Front frame of an outdoor floodlight. It holds the glass against its seals and lets the beam out.

- It lies on the flat front face of a cast aluminium housing, 430 x 340 mm with corners of 16 mm.
- M4 threads in that face, from its centre: 100 mm sideways with 163.5 mm up or down, and 208.5 mm sideways with 90 mm up or down. That makes eight.
- The glass is 402 x 312 mm, with a silicone gasket on each side. Each gasket is squeezed from 3 to 2.4 mm when the frame touches the housing.
- The gaskets then push back with about 340 N for each screw, spread along the glass's edge.
- The reflector behind the glass has a mouth of 356 x 268 mm.
- Rain from all sides, sun and frost. The lamp is opened only on the bench.
- 960 a year.

The frame must press evenly on a gasket, although it is held at only eight points. Stiffness between screws decides its thickness.

The seal pushes with 8 x 340 N over 1,428 mm of glass edge, or 1.9 N/mm. The widest gap between screws is 200 mm. Taken as clamped at both, a strip 42 mm wide and 5 mm thick bows about 0.3 mm, half the gasket's squeeze. At 3 mm the same sum gives 1.2 mm, twice the squeeze, so the seal would lose much of its pressure there. Stress at a screw hole is 1.9 x 200² / 12 over 156 mm³, or 41 MPa.

The window is 340 x 256 mm. It covers 8 and 6 mm of the reflector's mouth at each edge, and leaves the frame 45 and 42 mm wide.

The part is flat, so it is laser-cut from 5052 sheet, which needs no tool. It has the housing's outline and 4.5 mm holes, and lies directly on the housing, which sets the squeeze. Powder coating protects it.

CAD program (build123d, mm):

```python
"""Lamp bezel."""

from build123d import *

HOLE_M4 = 4.5
LAMP_W, LAMP_H, LAMP_R = 430, 340, 16
BEZEL_T, WINDOW = 5, (340, 256)
BEZEL_SCREWS = [(i * x, j * y) for x, y in ((100, 163.5), (208.5, 90)) for i, j in ((1, 1), (-1, 1), (-1, -1), (1, -1))]

with BuildPart() as bezel:
    with BuildSketch():
        RectangleRounded(LAMP_W, LAMP_H, LAMP_R)
        RectangleRounded(*WINDOW, LAMP_R, mode=Mode.SUBTRACT)
    extrude(amount=BEZEL_T)
    with Locations(*BEZEL_SCREWS):
        Hole(HOLE_M4 / 2)

result = bezel.part
```
